A pair of cameras is tilted by a wire rope that runs from a small capstan to a 60 mm drum. We need the capstan. The drum should turn a little under six times slower.

Datum is the face of the wall through which the gearmotor's shaft comes. The shaft is 3 mm thick with a flat, and ends 8.5 mm from the wall. The rope is 0.5 mm thick. It comes on 6 mm from the wall, makes three turns and leaves at 9.3 mm. A ball of 1.6 mm, swaged on its middle, must be held so that the rope never slips.

The rope pulls sideways with up to 25 N, too much for the gearhead alone, so a bearing with a 6 mm bore stands 14.6 to 17.6 mm from the wall. The wall itself must not be touched. We need two a year, for indoor use.

The drum's size and the ratio lead to 10 mm. Measured at the rope's middle that is 60.5 / 10.5 = 5.8, and the rope bends over 20 times its own thickness.

The piece starts 1 mm clear of the wall. Its 10 mm barrel is 10 mm long and has room for the set screw beside the wall and for the three turns, which lie 1.1 mm apart. A collar 12 mm across keeps the rope from wandering towards the bearing. Then comes a 6 mm journal, 5.5 mm long, which fills the bearing to within 0.1 mm, so the rope's pull is shared between two supports.

A 1.6 mm hole in the barrel, midway between the rope's two ends, takes the ball. An M2 set screw bears on the shaft's flat. The 3 mm bore goes right through, in line with the journal, and is made in the same chucking. Stainless 303 suits the thin-walled journal and the rope's wear.

The part in CadQuery (millimetres):

```python
"""Tilt capstan. Its end beside the wall lies on z = 0, 1 mm from the wall's face, and z points away from the wall."""

import cadquery as cq

LEAD_IN = 0.3
CAPSTAN_BEARING = (6, 10, 3, 11.2, 0.6)  # MF106
TILT_BALL_D = 1.6
TILT_CAPSTAN_D = 10
CAPSTAN_BORE = 3
CAPSTAN_HUB_L = 4
CAPSTAN_L = 12

TILT_MESH = 25
STEADY_X = 16
TILT_ROPE_LEVELS = (5, 8.3)
TILT_CAPSTAN_OUTLINE = [
    (CAPSTAN_BORE / 2, LEAD_IN),
    (CAPSTAN_BORE / 2 + LEAD_IN, 0),
    (TILT_CAPSTAN_D / 2 - LEAD_IN, 0),
    (TILT_CAPSTAN_D / 2, LEAD_IN),
    (TILT_CAPSTAN_D / 2, CAPSTAN_L - 2),
    (TILT_CAPSTAN_D / 2 + 1, CAPSTAN_L - 2),
    (TILT_CAPSTAN_D / 2 + 1, CAPSTAN_L - 1),
    (CAPSTAN_BEARING[0] / 2, CAPSTAN_L - 1),
    (CAPSTAN_BEARING[0] / 2, STEADY_X + 0.5 - LEAD_IN),
    (CAPSTAN_BEARING[0] / 2 - LEAD_IN, STEADY_X + 0.5),
    (CAPSTAN_BORE / 2, STEADY_X + 0.5),
]


def drilled(d, z, angle=0):
    """A radial hole from the capstan's axis to its surface, at height z."""
    hole = cq.Workplane("YZ", origin=(0, 0, z)).circle(d / 2).extrude(TILT_CAPSTAN_D / 2)
    return hole.rotate((0, 0, 0), (0, 0, 1), angle)


capstan = (
    cq.Workplane("XZ")
    .polyline(TILT_CAPSTAN_OUTLINE)
    .close()
    .revolve(360, (0, 0, 0), (0, 1, 0))
    .cut(drilled(2, CAPSTAN_HUB_L / 2))
    .cut(drilled(TILT_BALL_D, sum(TILT_ROPE_LEVELS) / 2, TILT_MESH))
)

result = capstan
```
